Under the left wing of a small foam quadcopter, a 42 mm propeller turns in a 46 mm duct. Design the piece that guards the duct's lower rim and shuts in the lamps and wires there. 200,000 a year.

Datum: the duct's axis, x outboard, y toward the tail, bearings from x toward y.
- The wing's underside is flat and falls outboard by 3.5 degrees.
- Four 1.7 x 5 mm thread-forming screws with 5.2 mm flanged heads come down through the wing at (-13.7, -32.5), (0.9, -26.8), (28.5, 3.1) and (-0.8, 27.2). The foam there is roughly 4 to 7.5 mm thick, with 3.8 mm holes. The heads may squeeze it by 0.4 mm, no more.
- Lamps sit in the duct wall at 30 and 101 degrees, 1.1 mm above the underside.
- Their wires lie in a rebate 1.1 mm deep, open toward the propeller, from 28 to 125 degrees.

Expect knocks from below on landing.

The guard has to be hard and thin while the foam behind it takes the blows, so it is an ABS injection moulding 1.1 mm thick that lies flat against the sloping underside.

The band runs from 23.2 to 26.6 mm in radius, just outside the duct wall, so it takes nothing from the airflow. It covers bearings from -96 to 125 degrees, and a 3 mm strip ties in the foremost screw.

Four bosses of 3.5 mm rise through the foam and stop 0.4 mm below its screw seats. The heads land on plastic after squeezing the foam by that much, however hard they are driven. The 1.35 mm pilots go right through.

Between 29 and 124 degrees a rib 1.1 mm thick stands 1.0 mm up into the rebate. It closes the wires off from the propeller and ends 0.1 mm below the middle of each lamp. The lamps are 3.5 mm wide and sit level while the rib follows the slope, so at the inboard end of the lamp at 101 degrees the rib rises 0.12 mm and presses on it by 0.02 mm, which the foam above gives.

CAD program (CadQuery, mm):

```python
"""Left duct ring. x and y run from the aircraft's centre, z from the ground it stands on; the duct's axis, the brief's datum, stands at WING_ROTOR."""

import math
import cadquery as cq

DRAFT = 1  # of the hard plastics
WING_ROTOR = (39.5, 3.5)
KEEL_Z = 25  # underside of the centre section, and parting of the foam mould
UNDERSIDE = [(22, KEEL_Z), (72, 21.9)]  # x, z: the wings droop
DECK_X = (0, 10, 19, 27, 40, 55, 70, 93)
DECK = {-97: (33.5, 32.8, 30.2, 28, 26.9, 25.9, 24.2, 20.5), -73: (36, 35.2, 32, 28.6, 27.6, 26.6, 24.6, 20.8), -49: (36.2, 35.7, 33.6, 30.2, 29, 27.6, 25.4, 21),
        -25: (36.8, 36.5, 35, 32, 30.2, 28.6, 26.2, 21.3), -1: (36.9, 36.6, 35, 32.4, 30.9, 29.1, 26.7, 21.5), 23: (35.9, 35.4, 33.7, 32, 31.1, 29.3, 26.7, 21.6),
        47: (33, 32.8, 32.2, 31.4, 30.4, 28.7, 26.3, 21.6), 71: (31, 30.9, 30.5, 29.8, 28.7, 27.2, 25.2, 20.8), 95: (29.6, 29.5, 29.2, 28.5, 27.4, 26.1, 24.4, 20.4)}  # y: heights over DECK_X
PILOT_D = 1.35
WING_SCREWS = [(25.8, -29), (40.4, -23.3), (68, 6.6), (38.7, 30.7)]
RING_R, RING_FROM, RING_TO, RING_T = (23.2, 26.6), -96, 125, 1.1
RING_BOSS_D, RING_PAD_D, SEAT_DEEP = 3.5, 5.2, 0.7
GROOVE_DEEP = 1.1
WIRES_FROM = 28  # bearing at which the wires round the duct begin


def under(x):
    """Height of the wing's underside."""
    (a, u), (b, v) = UNDERSIDE
    return u + (v - u) * (x - a) / (b - a)


def polar(radius, degrees):
    return radius * math.cos(math.radians(degrees)), radius * math.sin(math.radians(degrees))


def wing_layer(low, high):
    """A layer that follows the wing's underside, between two heights over it."""
    points = [(x, z + low) for x, z in UNDERSIDE] + [(x, z + high) for x, z in UNDERSIDE[::-1]]
    return cq.Workplane("XZ").polyline(points).close().extrude(50, both=True)


def duct_arc(outer, start, end):
    """Part of a ring round the duct, between two bearings."""
    corners = [(0, 0)] + [polar(50, start + (end - start) * k / 4) for k in range(5)]
    sector = cq.Workplane(origin=(*WING_ROTOR, 0)).polyline(corners).close().extrude(KEEL_Z + 2)
    return cq.Workplane(origin=(*WING_ROTOR, 0)).circle(outer).circle(RING_R[0]).extrude(KEEL_Z + 2).intersect(sector)


def make_deck():
    """All that lies under the top of wings and centre section."""
    across, sections = [-x for x in DECK_X[:0:-1]] + list(DECK_X), []
    for y, heights in DECK.items():
        top = list(zip(across, heights[:0:-1] + heights))
        section = (
            cq.Workplane("XZ", origin=(0, y, 0))
            .spline(top, parameters=across)
            .lineTo(across[-1], 0)
            .lineTo(across[0], 0)
            .close()
        )
        sections.append(section.val())
    return cq.Solid.makeLoft(sections)


deck = make_deck()


def deck_height(x, y):
    line = cq.Edge.makeLine(cq.Vector(x, y, 1), cq.Vector(x, y, 60))
    return max(v.Z for v in line.intersect(deck).Vertices())


def make_left_ring():
    """Lies under the wing, shuts in the lamps and their wires, and guards the duct's lower rim. The wing backs it against knocks."""
    (x0, y0), (x1, y1) = WING_SCREWS[:2]
    arm = (
        cq.Workplane(cq.Plane(origin=(x0, y0, 0), xDir=(x1 - x0, y1 - y0, 0), normal=(0, 0, 1)))
        .rect(math.hypot(x1 - x0, y1 - y0), 3, centered=(False, True))
        .extrude(KEEL_Z + 2)
    )
    pads = cq.Workplane().pushPoints(WING_SCREWS).circle(RING_PAD_D / 2).extrude(KEEL_Z + 2)
    part = duct_arc(RING_R[1], RING_FROM, RING_TO).union(arm).union(pads).intersect(wing_layer(-RING_T, 0))

    # the rib that closes the wires' rebate toward the propeller
    rib = duct_arc(RING_R[0] + RING_T, WIRES_FROM + 1, RING_TO - 1)
    part = part.union(rib.intersect(wing_layer(-RING_T, GROOVE_DEEP - 0.1)))

    for x, y in WING_SCREWS:
        seat = round(deck_height(x, y) - SEAT_DEEP, 1)
        foot = under(x) - RING_T / 2
        boss = cq.Workplane(origin=(x, y, foot)).circle(RING_BOSS_D / 2).extrude(seat - foot, taper=DRAFT)
        pilot = cq.Workplane(origin=(x, y, 0)).circle(PILOT_D / 2).extrude(seat + 1)
        part = part.union(boss).cut(pilot)
    return part


result = make_left_ring()
```
